A satellite antenna has to stand upright on the curved shoulder of a drone's canopy, and this part gives it a level seat; 100 are needed a year. With x lengthwise and z up from the canopy's rim, the antenna stands at (143, 138), is 16 mm across and 42 mm high, and has a stem 11 mm thick and 10 mm long, whose lead and plug go down through an 11 mm hole in the canopy. There the roof, a 250 mm radius about a lengthwise axis with its crown at z = 100, runs through a 22 mm shoulder radius into walls that lean inward by 17° from a rim through (162, 135), (152, 159) and (100, 176). The load is wind and the odd knock, outdoors.

The underside has to match a surface that curves several ways at once. Printing in PA12 makes that shape directly and needs no tool at 100 a year; milling it would take long surface passes for a small spacer.

The foot is an upright cylinder of 23 mm with its top at z = 61. After a 1.5 mm chamfer, a 20 mm flat is left for the 16 mm antenna. Only on the inner side does the rising canopy cut it off, about 9 mm from the centre and so 1 mm outside the antenna. An 11.2 mm bore runs right through: it holds the antenna's stem upright and lets the lead and its plug pass. The stem ends at z = 51, while the canopy rises to about z = 57 at the inner edge of its hole, so the stem enters that hole too. There 11 mm would meet 11 mm with no play, so the canopy's designer is asked to open the hole to 12 mm. That leaves 0.5 mm all round the stem, and the foot still covers the hole.

Below, the foot is cut to the canopy's outer shape with a 0.1 mm gap for adhesive, so it needs no screws through the skin. On the steep outer side it ends level at z = 26. Followed further down the wall, it would run out to a thin edge that chips.

CAD program (build123d, mm):

```python
"""Right antenna foot."""

from functools import cache
from math import cos, radians, sin, tan
from build123d import *

RIM = [(222, 27), (236, 51), (213, 100), (188, 109), (162, 135), (152, 159), (100, 176), (60, 152)]
RIM_R, RIM_HOLLOW_R, TRIM = 24, 12, 8
WAIST_X, WAIST_Y, WAIST_R, WAIST_DRAFT = 76, 118, 7, 12
CANOPY_H = 100
CANOPY_DRAFT = 17
ROOF_R = 250
SHOULDER_R = 22
NOSE_PANEL, NOSE_PANEL_Z, NOSE_PANEL_RAMP, SPINE_X, SPINE_R, SPINE_H = (54, 42, 1.5), 38, 6.5, (132, 174), 5, 0.8
BOND = 0.2
GNSS_AT = (143, 138)
GNSS_FOOT_D = 23
GNSS_FOOT_Z = (26, 61)
GNSS_STEM = (11, 10)
UP = (Align.CENTER, Align.CENTER, Align.MIN)


def two(x, y):
    return [(x, y), (x, -y)]


def all_round(quarter):
    half = quarter + [(-c[0], *c[1:]) for c in quarter[::-1]]
    return half + [(-c[0], -c[1], *c[2:]) for c in half]


def drawn_in(corners, by):
    ring = [Vector(p) for p in corners]
    inward = [Vector(0, 0, 1).cross(p - ring[k - 1]).normalized() for k, p in enumerate(ring)]
    return [p + (a + b) * (by / (1 + a.dot(b))) for p, a, b in zip(ring, inward, inward[1:] + inward[:1])]


def rising(edges):
    return edges.filter_by(lambda e: min((e @ 0).Z, (e @ 1).Z) < 0.01 - TRIM < max((e @ 0).Z, (e @ 1).Z))


def bulges(point):
    ring = [Vector(p) for p in all_round(RIM)]
    k = min(range(len(ring)), key=lambda i: (ring[i] - Vector(point.X, point.Y)).length)
    return (ring[k] - ring[k - 1]).cross(ring[(k + 1) % len(ring)] - ring[k]).Z > 0


def roof(lift, crown=0):
    """All that lies under the canopy's arch, raised by lift."""
    return Solid.make_cylinder(ROOF_R + lift, 600, Plane((-300, 0, crown - ROOF_R), x_dir=(0, 0, -1), z_dir=(1, 0, 0)))


def waist(inset, height, draft):
    spread = height * tan(radians(draft)) + inset / cos(radians(draft))
    with BuildPart() as notch:
        with BuildSketch(Plane.XY.offset(height)):
            with Locations(*two(0, WAIST_Y + 50)):
                Rectangle(2 * (WAIST_X + spread), 2 * (50 + spread))
        extrude(amount=-height - TRIM - 2, taper=draft)
        fillet(rising(notch.edges()), WAIST_R + inset)
    return notch.part


def walls(inset, height, draft, top=None):
    """The rim drawn up with draft and rounded corners. It starts below the rim, where the formed sheet is trimmed."""
    low, high = ([p + (0, 0, z) for p in drawn_in(all_round(RIM), z * tan(radians(draft)) + inset / cos(radians(draft)))] for z in (-TRIM, height))
    sides = [[low[k - 1], low[k], high[k], high[k - 1]] for k in range(len(low))]
    foot = lambda e: min(e @ 0, e @ 1, key=lambda p: p.Z)
    with BuildPart() as block:
        add(Solid(Shell([Face(Wire.make_polygon(ring)) for ring in (low[::-1], high, *sides)])))
        if top:
            add(top, mode=Mode.INTERSECT)
        corners = rising(block.edges())
        hollow = [foot(e) for e in corners if not bulges(foot(e))]
        fillet([e for e in corners if bulges(foot(e))], RIM_R - inset)
        fillet([e for e in rising(block.edges()) if any((foot(e) - p).length < 0.01 for p in hollow)], RIM_HOLLOW_R + inset)
    return block.part


def nose_panel(inset):
    """The sunk panel over the camera. Its ramps are flatter than the wall leans, so it leaves the tool."""
    (length, width, depth), lean = NOSE_PANEL, radians(CANOPY_DRAFT)
    wall = Plane((NOSE_PANEL_Z * tan(lean) - RIM[0][0], 0, NOSE_PANEL_Z), x_dir=(sin(lean), 0, cos(lean)), z_dir=(-cos(lean), 0, sin(lean)))
    with BuildPart() as panel:
        for height in (-depth, depth / 5):
            spread = 2 * NOSE_PANEL_RAMP * height / depth
            with BuildSketch(wall.offset(height - inset)):
                Rectangle(length + spread, width + spread)
        loft(ruled=True)
    return panel.part


def spine(inset):
    """The bead along the crown, ahead of the hatch and behind it."""
    with BuildPart() as beads:
        with BuildSketch(Plane.XZ):
            with Locations(*[(s * sum(SPINE_X) / 2, 0) for s in (1, -1)]):
                SlotOverall(SPINE_X[1] - SPINE_X[0], 2 * SPINE_R)
            split(bisect_by=Plane.XZ)
        revolve(axis=Axis.X)
    return beads.part.moved(Pos(0, 0, CANOPY_H + SPINE_H - SPINE_R - inset))


@cache
def canopy_body(inset):
    with BuildPart() as dome:
        add(walls(inset, CANOPY_H + 1, CANOPY_DRAFT, roof(-inset, CANOPY_H)))
        fillet(dome.faces().sort_by(Axis.Z)[-1].edges(), SHOULDER_R - inset)
        add(waist(inset, CANOPY_H, WAIST_DRAFT), mode=Mode.SUBTRACT)
        fillet(dome.edges(Select.NEW).filter_by(lambda e: (e @ 0.5).Z > 1 - TRIM), WAIST_R - inset)
        add(nose_panel(inset), mode=Mode.SUBTRACT)
        add(spine(inset))
    return dome.part


side = 1

with BuildPart() as foot:
    with Locations((GNSS_AT[0], side * GNSS_AT[1], GNSS_FOOT_Z[0])):
        Cylinder(GNSS_FOOT_D / 2, GNSS_FOOT_Z[1] - GNSS_FOOT_Z[0], align=UP)
        chamfer(foot.edges().sort_by(Axis.Z)[-1], 1.5)
        Cylinder(GNSS_STEM[0] / 2 + 0.1, GNSS_FOOT_Z[1], align=UP, mode=Mode.SUBTRACT)
    add(canopy_body(-BOND / 2), mode=Mode.SUBTRACT)

result = foot.part
```
